The wearer of an exoskeleton holds his emergency stop in one hand, often gloved, and it hangs on its cord when he lets go. The button sits in a round collar of 32 mm outside diameter; below the panel face its body is 16 mm thick and reaches 28 mm down, with solder tags to 34 mm. The collar's skirt has a 28 mm bore and ends 16 mm below the panel. We need the handle that joins on there, and leads out a 3.5 mm cord with a cable tie round it as its stop. A tug of 80 N on the cord must not reach the tags. It will be dropped on concrete now and then. Twenty a year.

The handle carries on the collar's 32 mm diameter, which a gloved hand closes round, and runs to 84 mm below the panel, so that fingers have 68 mm to hold. It tapers toward the cord.

Inside it must be hollow for button, tags and wires, yet nearly closed at the bottom. That undercut makes turning awkward, while printed nylon takes it as it comes, and survives drops. The wall is 2 mm.

At the top a spigot of 27.8 mm goes 8 mm into the collar's skirt and is glued. The joint has about 700 mm², so 80 N loads it with 0.11 MPa. At the bottom is a floor 8 mm thick with a 4.6 mm hole for the cord. The tie round the cord is wider than that hole and lands on the floor, so a tug ends there and the tags stay slack.

The part in FreeCAD (millimetres):

```python
"""Stop grip."""

import FreeCAD as App
import Part
from FreeCAD import Vector

GRIP_D = 32
GRIP_L = 84


def outline(points):
    corners = [Vector(x, 0, z) for x, z in points]
    return Part.Face(Part.makePolygon(corners + corners[:1]))


def turned(points):
    """Revolves a half section of (radius, z) about the z axis."""
    return outline(points).revolve(Vector(0, 0, 0), Vector(0, 0, 1), 360)


r, foot = GRIP_D / 2, -GRIP_L
grip = turned([(r - 4.1, -8), (r - 2.1, -8), (r - 2.1, -16), (r, -16), (r, foot + 26), (r - 3, foot + 4), (r - 7, foot), (2.3, foot), (2.3, foot + 8),
               (r - 5, foot + 8), (r - 2, foot + 26), (r - 2, -22), (r - 4.1, -19)])

result = grip
Part.show(result)
```
